Each motor of our six-rotor frame sits on a small mount at the end of its arm. Two clamps, each 31 mm wide, 6 mm thick and 26 mm high, grip the 16 mm arm. One of these parts closes the mount above and one below. They should be interchangeable, which makes 12,000 a year.

Datum is the motor's axis, with x pointing outward along the arm. The clamps are centred at x = -22.5 and +26.5, and their M3 screws pass through at y = ±12.5.

The motor bolts on top with four M3 screws, on a 16, 19 or 25 mm circle, whichever the buyer's motor has. A shaft end up to 8 mm thick may stick out below it. Thrust is 20 N upward. The motor's leads have to be tied down near the mount. Outdoor use; weight at an arm's tip is the worst place for it.

As a beam between clamps 49 mm apart, the plate takes 20 x 49 / 4 = 245 N mm. Across the shaft hole 26 mm of width is left, so 1.5 mm sheet sees about 25 MPa. Carbon/epoxy carries that with ease.

One outline serves above and below. It ends flush with the outer clamp at 29.5 mm, with a shallow notch in that edge. It bulges to 36 mm across beside the motor and closes in an arc of 30 mm radius on the hub's side.

Four slots at 45° are 3.2 mm wide and let a screw sit anywhere from 8 to 14 mm off the axis. They cover all three screw circles, so no motor needs an adapter, only 2 mm spacers if its flat base is over 45 mm across and would sit on the clamp screws' heads. A motor over 48 mm across also hides these heads from the key: there the clamp screws go in from below, and 7 mm spacers leave room for their 6 mm ends, the nuts and a spanner. A 10 mm hole clears the shaft, but the arm lies 5 mm below the plate: the shaft may stick out 6 mm at most from the motor's base. The arm also keeps a key from the motor's screws, and the frame is sold with its mounts closed: the buyer takes the plate off the clamps, puts back any clamp screws whose heads the base will cover, screws the motor on and closes the mount again. A curved slot, 2.6 mm wide, near the inner end takes a cable tie for the leads, and a small window lies between the shaft hole and the outer clamp.

The plates are routed and drilled, so the shape costs no tool.

The model, in CadQuery:

```python
"""Motor plate."""

import math

import cadquery as cq

MOUNT_SHEET = 1.5
SCREW_HOLE = 3.2  # clearance for M3
ROUTED_R = 1.1  # inside corners of the plates, as the cutter leaves them
CLAMP_WIDTH = 31
CLAMP_THICK = 6
CLAMP_SCREWS = 25  # tightened until the halves meet: 0.5 N m above the nut's drag, and 1 N m does no harm
MOUNT_CLAMPS = (-22.5, 26.5)  # from the motor's axis; a flat motor base over 45 across needs 2 mm spacers to clear the screw heads
MOUNT_BULGE, MOUNT_INNER_R, MOUNT_CORNER_R = 36, 30, 2.5
MOUNT_NOTCH_DEPTH, MOUNT_NOTCH_FLOOR, MOUNT_NOTCH_MOUTH = 2.5, 15, 20
SHAFT_HOLE = 10
MOTOR_SLOT_FROM, MOTOR_SLOT_TO = 8, 14  # take M3 motor screws on the standard 16, 19 and 25 mm circles
MOUNT_WINDOW_X, MOUNT_WINDOW = 20.5, (5.5, 11)
TIE_SLOT_R, TIE_SLOT_ANGLE, TIE_SLOT_WIDTH = 27, 34, 2.6
MOUNT_END = MOUNT_CLAMPS[1] + CLAMP_THICK / 2


def clamp_holes(stations):
    return [(x, side * CLAMP_SCREWS / 2) for x in stations for side in (1, -1)]


MOUNT_HOLES = clamp_holes(MOUNT_CLAMPS)


def notch(edge, depth, floor, mouth):
    """A recess with sloping flanks, cut into an edge that lies at x = edge."""
    return [
        (edge - depth, -floor / 2),
        (edge + depth, floor / 2 - mouth),
        (edge + depth, mouth - floor / 2),
        (edge - depth, floor / 2),
        (edge - depth, -floor / 2),
    ]


def polar(radius, angle):
    return (radius * math.cos(math.radians(angle)), radius * math.sin(math.radians(angle)))


half = CLAMP_WIDTH / 2
inner = -((MOUNT_INNER_R**2 - half**2) ** 0.5)
middle = (inner + MOUNT_END) / 2
outline = (
    cq.Sketch()
    .arc((inner, half), (-MOUNT_INNER_R, 0.0), (inner, -half))
    .arc((inner, -half), (middle, -MOUNT_BULGE / 2), (MOUNT_END, -half))
    .segment((MOUNT_END, -half), (MOUNT_END, half))
    .arc((MOUNT_END, half), (middle, MOUNT_BULGE / 2), (inner, half))
    .assemble()
    .polygon(notch(MOUNT_END, MOUNT_NOTCH_DEPTH, MOUNT_NOTCH_FLOOR, MOUNT_NOTCH_MOUTH), mode="s")
    .reset()
    .vertices()
    .fillet(MOUNT_CORNER_R)
    .reset()
)

window = (
    cq.Workplane("XY")
    .box(*MOUNT_WINDOW, MOUNT_SHEET, centered=(True, True, False))
    .edges("|Z")
    .fillet(ROUTED_R)
    .translate((MOUNT_WINDOW_X, 0, 0))
)

tie_from, tie_to = 180 - TIE_SLOT_ANGLE / 2, 180 + TIE_SLOT_ANGLE / 2
tie_outer, tie_inner = TIE_SLOT_R + TIE_SLOT_WIDTH / 2, TIE_SLOT_R - TIE_SLOT_WIDTH / 2
tie_slot = (
    cq.Workplane("XY")
    .moveTo(*polar(tie_outer, tie_from))
    .threePointArc((-tie_outer, 0), polar(tie_outer, tie_to))
    .tangentArcPoint(polar(tie_inner, tie_to), relative=False)
    .threePointArc((-tie_inner, 0), polar(tie_inner, tie_from))
    .tangentArcPoint(polar(tie_outer, tie_from), relative=False)
    .close()
    .extrude(MOUNT_SHEET)
)

plate = (
    cq.Workplane("XY")
    .placeSketch(outline)
    .extrude(MOUNT_SHEET)
    .pushPoints([(0, 0)])
    .circle(SHAFT_HOLE / 2)
    .cutBlind(MOUNT_SHEET)
    .polarArray((MOTOR_SLOT_FROM + MOTOR_SLOT_TO) / 2, 45, 360, 4)
    .slot2D(MOTOR_SLOT_TO - MOTOR_SLOT_FROM + SCREW_HOLE, SCREW_HOLE)
    .cutBlind(MOUNT_SHEET)
    .pushPoints(MOUNT_HOLES)
    .circle(SCREW_HOLE / 2)
    .cutBlind(MOUNT_SHEET)
    .cut(window)
    .cut(tie_slot)
)

result = plate
```
